The free end of a tilting welding table runs in a self-aligning ball bearing. Its round housing is shifted into line at assembly and then screwed tight. Something has to keep the bearing in the housing.
- Datum: the housing's axis and outer face.
- Housing: 148 mm outside; six 13 mm holes on a 128 mm circle, wide enough to let it shift 2.5 mm each way round M8 cap screws of class 12.9.
- Bearing: 90 mm outside, its outer ring flush with the housing's face. Only that ring may be touched.
- A 50 mm pin turns in the bearing and stands 5 mm proud of the face. It slides endways, so hardly any thrust arises.
- Everything goes in through a 156 mm opening.
- 100 a year.

With hardly any thrust, a flat ring will hold the bearing. But it has a second job: an M8 cap head is 13 mm wide and would drop straight into the housing's 13 mm holes. The ring therefore lies under all six heads as a common washer, with 9 mm holes of its own.

I make it of 4 mm S235, which spreads the screws' load over those wide holes, if they are tightened to 25 N m and no more. That gives about 17 kN a screw, or 104 MPa of shear round a 13 mm hole, where S235 yields at 136. At the full torque of class 12.9 it would be 30 kN and 184 MPa, and the heads would sink in. At 25 N m the six still clamp the housing with 100 kN. The outside is 148 mm, like the housing, so it passes the opening. The inside is 80 mm, which covers 5 mm of the bearing's outer ring all round. With the housing shifted by 2.5 mm, at least 2 mm still overlaps on the short side, and the pin stays well clear. Laser cutting makes it complete, and zinc keeps off rust.

The part in FreeCAD (millimetres):

```python
"""Idler retainer."""

import math

import FreeCAD as App
import Part
from FreeCAD import Vector

CLEAR = {3: 3.4, 4: 4.5, 5: 5.5, 6: 6.6, 8: 9, 10: 11, 12: 13.5, 16: 18, 20: 22}  # ISO 273, medium; M16 has 0.5 more


def polar(radius, angle):
    return radius * math.cos(math.radians(angle)), radius * math.sin(math.radians(angle))


def ring(pcd, count, first=0):
    return [polar(pcd / 2, first + 360 * k / count) for k in range(count)]


CENTRE = [(0, 0)]
IDLER_D = 148
IDLER_BORE = 80
IDLER_BOLTS_AT = ring(128, 6)
RETAINER_T = 4

thick = RETAINER_T
holes = [(IDLER_BORE, CENTRE), (CLEAR[8], IDLER_BOLTS_AT)]

piece = Part.makeCylinder(IDLER_D / 2, thick)
for d, places in holes:
    for x, y in places:
        piece = piece.cut(Part.makeCylinder(d / 2, thick + 2, Vector(x, y, -1)))

result = piece
Part.show(result)
```
